- Two of these keep a flight battery from sliding out of a micro quadcopter, yet let the user pull it by hand.
- The battery weighs 13.5 g and has a flat top 18 mm wide. It slides in from the rear over a fixed floor, which has an opening of about 6 × 18 mm under each pad's seat.
- Each pad sits in its own channel in the ceiling, 5 mm wide. The channel's front 12 mm are the pad's seat; behind it the channel runs on, open toward the rear.
- Height from the battery's top to the seat's roof: 2.7 mm at mid-length. The roof slopes 3°, higher at the rear.
- Load: a 10 g bump along the slide, 1.3 N for both pads together.
- Repeated battery changes; 100,000 pads a year.

I count only on the pads' own friction to hold the 1.3 N and leave the floor's as a reserve. At a coefficient of 0.5 the two pads must press with 2.6 N in all. Foam suits this because its force changes little with small differences in battery thickness.

I fill most of the seat with a 4 × 11 mm pad, which leaves 0.5 mm at each side and end. Two pads give about 87 mm², so the foam needs some 30 kPa when squeezed. At 4 mm thick it is squeezed 1.3 mm at mid-length, about a third. The sloping roof makes that roughly 1.0 mm at the rear and 1.6 mm at the front, so the battery's edge slips under instead of catching.

The corners are rounded to 0.8 mm. The pad is cut from self-adhesive strip on a steel-rule die, so fitting it is one press with a flat-ended stick, 4 × 11 mm like the pad, up through the opening in the floor, which is too narrow for a finger. The grade is to be settled by a pull test.

CAD program (CadQuery, mm):

```python
"""Foam pad."""

import cadquery as cq

PAD, PAD_T, PAD_CORNER = (4, 11), 4, 0.8  # foam strips that the battery squeezes by a third

pad = cq.Workplane("XY").rect(*PAD).extrude(PAD_T).edges("|Z").fillet(PAD_CORNER)

result = pad
```
